This part joins the two legs and the waist of a 35 kg walking robot. Datum: hip axis at mid-body, x left, y back, z up.

It holds three identical actuators, 76 mm across the grip and 68 long. Two lie along x with output faces at x = ±71. One stands upright with its output face at z = 114. On each, a band 80 mm across fills the first 5 mm. All are laid in from the front and held by 32 mm wide caps that start behind the band. Each cap has four M4x14 screws, 84 × 20 mm apart, at 2 N m, entering at y = 0 with 6 mm of thread.

Two 4.5 mm leads drop from the upright unit's middle to the rear ends of the others. M3 cover screws enter in front at (x, z) = (±49.5, 54.5) and (±20, -42), and behind at (±44, 36) and (±44, 54).

Each actuator gives 90 N m. One-leg standing tilts a hip by 50 N m, landing by twice that. We need 100 a year.

Three axes must stay true to each other under 90 N m, so I make one piece with three half-round saddles, milled from 7075 billet. At 100 a year no casting tool is paid back.

Everything opens to the front, so the saddles and all cap threads are cut from one side. Four M4 screws at 2 N m press with about 10 kN. At a friction of 0.15 on a 38 mm radius that holds 114 N m, more than the actuator's peak.

The back is flat at y = 46, which leaves 8 mm behind the hip saddles. The upright column has a wall of 7.4 mm. A 7 mm floor separates the upright unit from the hip saddles and ties the two sides together. An opening 40 mm wide in that floor lets the leads down.

A 4.5 mm deep pocket lightens the back. The thinnest wall there is 3.5 mm, behind the upright unit. The saddles end at x = ±66, where the 80 mm bands begin.

The part in CadQuery (millimetres):

```python
"""Pelvis frame."""

import cadquery as cq

PITCH = {3: 0.5, 4: 0.7}  # ISO metric coarse

# The large actuator
COLLAR_END = 5
SEAT_D = 76  # gripped by the clamp
SCREW = 4  # output and clamp screws
CLAMP_R = 45.5
CLAMP_W = 32
CLAMP_SPAN = 84
CLAMP_PITCH = 20
CLAMP_EAR = 8
CLAMP_SCREW_LEN = 14

HIP_FACE_X = 71
WAIST_RISE = 114  # hip pitch axis to waist flange
PELVIS_SHOULDER = 67  # where the waist's column widens
PELVIS_BACK = 46
PELVIS_FLOOR = 45  # of the waist actuator's room
PELVIS_SCREWS = ((-49.5, 54.5), (49.5, 54.5), (-20, -42), (20, -42))
PELVIS_BACK_SCREWS = ((-44, 54), (44, 54), (-44, 36), (44, 36))
FAR = 400  # deep enough to pass through any piece


def front(y):
    """Sketch plane for (x, z); it extrudes toward -y."""
    return cq.Workplane("XZ", origin=(0, y, 0))


def tap(body, y, way, points, m, depth):
    """Tapped holes at the major diameter; the core hole runs on under them."""
    for d, length in ((m, depth), (m - PITCH[m], depth + 2.5 * PITCH[m])):
        body = body.cut(front(y).pushPoints(points).circle(d / 2).extrude(-way * length))
    return body


def make_pelvis_frame():
    """Three saddles in one shell, open to the front."""
    half, top = HIP_FACE_X - COLLAR_END, WAIST_RISE - COLLAR_END
    column_z = PELVIS_SHOULDER + 4
    hip_top = PELVIS_SHOULDER + CLAMP_R - half

    part = (
        front(PELVIS_BACK)
        .polyline([
            (CLAMP_R, column_z), (CLAMP_R, PELVIS_SHOULDER), (half, hip_top), (half, -CLAMP_R),
            (-half, -CLAMP_R), (-half, hip_top), (-CLAMP_R, PELVIS_SHOULDER), (-CLAMP_R, column_z),
        ])
        .close()
        .extrude(PELVIS_BACK)
    )
    part = part.edges(
        cq.selectors.BoxSelector(
            (-CLAMP_R - 1, -1, PELVIS_SHOULDER - 1),
            (CLAMP_R + 1, PELVIS_BACK + 1, PELVIS_SHOULDER + 1),
        )
    ).fillet(9.2)
    # Flat behind, round under the hip actuators
    part = part.edges(">Y and <Z").fillet(CLAMP_R - 1)

    column_r = CLAMP_R - 0.1
    part = part.union(
        cq.Workplane("XY", origin=(0, 0, column_z))
        .moveTo(column_r, 0)
        .threePointArc((0, column_r), (-column_r, 0))
        .close()
        .extrude(top - column_z)
    )

    part = part.cut(cq.Workplane("YZ", origin=(-half, 0, 0)).circle(SEAT_D / 2).extrude(FAR))
    part = part.cut(cq.Workplane("XY", origin=(0, 0, PELVIS_FLOOR)).circle(SEAT_D / 2).extrude(FAR))
    part = part.cut(
        cq.Workplane("XY").center(0, -2).rect(40, 36).extrude(PELVIS_FLOOR).edges("|Z").fillet(9.2)
    )  # the legs' leads
    part = part.cut(
        front(PELVIS_BACK).center(0, 35).rect(64, 58).extrude(4.5).edges("|Y").fillet(8)
    )

    # Clamp threads of the waist and of both hips
    middle = COLLAR_END + CLAMP_W / 2
    across, along = CLAMP_SPAN / 2, CLAMP_PITCH / 2
    clamp_points = [
        (i * across, WAIST_RISE - middle + k * along) for i in (-1, 1) for k in (-1, 1)
    ] + [
        (s * (HIP_FACE_X - middle) + k * along, i * across)
        for s in (1, -1) for i in (-1, 1) for k in (-1, 1)
    ]
    part = tap(part, 0, 1, clamp_points, SCREW, CLAMP_SCREW_LEN - CLAMP_EAR + 2 * PITCH[SCREW])
    part = tap(part, 0, 1, PELVIS_SCREWS, 3, 6)
    part = tap(part, PELVIS_BACK, -1, PELVIS_BACK_SCREWS, 3, 7.5)
    return part


result = make_pelvis_frame()
```
